- Keeps a 1.5 kg fuel nozzle in a truck's filler neck while nobody holds it.
- Datum: end of the collar from which the spout emerges, measured along the spout.
- Spout: aluminium, 30 mm across; straight for 46 mm, then bent 25° at a centreline radius of 120 mm.
- The collar is 36.6 mm across at its end.
- Necks open from 40 mm up; their lip has to catch on this part at different depths.
- The spout's last 70 mm, with its sensing hole, stays bare.
- It must stay on the spout without holes or welds in the tube.
- Pushed in and pulled out at each fill; rain, road salt, diesel. 20,000 a year.

A lip can catch at several depths if the spout carries a row of edges, and a coil of wire gives these in one piece. It is 2.5 mm stainless spring steel 301, wound with a changing pitch.

The first one and a quarter turns are wound 28.5 mm inside, to grip the tube. They are sprung open to go on and then close on it, so the aluminium needs no hole. The program draws them as they sit on the tube, 29.9 mm inside; wound to that size, they would have only 0.1 mm of squeeze and could slip. They start 1 mm from the collar.

Three open turns follow, at pitches of 18 to 27 mm, which leave gaps of up to 24 mm for the lip. Inside, they are wound 0.5 to 1.5 mm wider than the tube. The coil leans 12° where the spout bends, so that it follows the curve.

The last turn is nearly closed, so that its end does not stand out and snag as the spout is pulled out. Over the wire the coil is 36.5 mm, so it enters a 40 mm neck. It ends about 87 mm from the collar, well short of the sensing hole.

CAD program (FreeCAD, mm):

```python
"""Anchor spring, drawn as it sits on the spout.

Z runs along the spout's straight part, and the collar ends at z = 29.5. The spout bends toward +x.
The gripping turns are drawn sprung open; as wound, their radius to the wire's middle is 15.5.
"""

import FreeCAD as App
import Part
from FreeCAD import Vector

COIL_WIRE, COIL_Z, COIL_GRIP_R = 2.5, 31.8, 16.2
COIL = [(0, 270, COIL_GRIP_R, 4), (0, 180, COIL_GRIP_R, 8.5), (0, 180, 16.5, 18), (0, 540, 16.6, 27), (12, 360, 17, 25), (0, 360, 17, 3.2)]

start = Vector(0, COIL_GRIP_R, COIL_Z)
wire, points = App.Placement(start, App.Rotation(Vector(0, 0, 1), 90)), []
for lean, wound, radius, pitch in COIL:
    wire = wire * App.Placement(Vector(0, 0, 0), App.Rotation(Vector(0, 1, 0), -lean))
    turn = App.Placement(Vector(-radius, 0, pitch / 12), App.Rotation(Vector(0, 0, 1), 30))
    step = turn * App.Placement(Vector(radius, 0, 0), App.Rotation())
    for _ in range(wound // 30):
        points.append(wire.Base)
        wire = wire * step
points.append(wire.Base)

# Cubic spline with unit tangents at its ends, its knots spaced by the chords
knots = [0.0]
for a, b in zip(points, points[1:]):
    knots.append(knots[-1] + (b - a).Length)
first = points[0] + Vector(-1, 0, 0) * (knots[1] / 3)
last = points[-1] - Vector(0, -1, 0) * ((knots[-1] - knots[-2]) / 3)
poles = [points[0], first] + points[1:-1] + [last, points[-1]]
mults = [4] + [1] * (len(points) - 2) + [4]
curve = Part.BSplineCurve()
curve.buildFromPolesMultsKnots(poles, mults, knots, False, 3)

# Shift the inner poles until the curve runs through the points
for _ in range(60):
    for i in range(1, len(points) - 1):
        curve.setPole(i + 2, curve.getPole(i + 2) + points[i] - curve.value(knots[i]))

path = Part.Wire(curve.toShape())
profile = Part.Wire(Part.Circle(start, Vector(-1, 0, 0), COIL_WIRE / 2).toShape())
spring = path.makePipeShell([profile], True, True)

result = spring
Part.show(result)
```
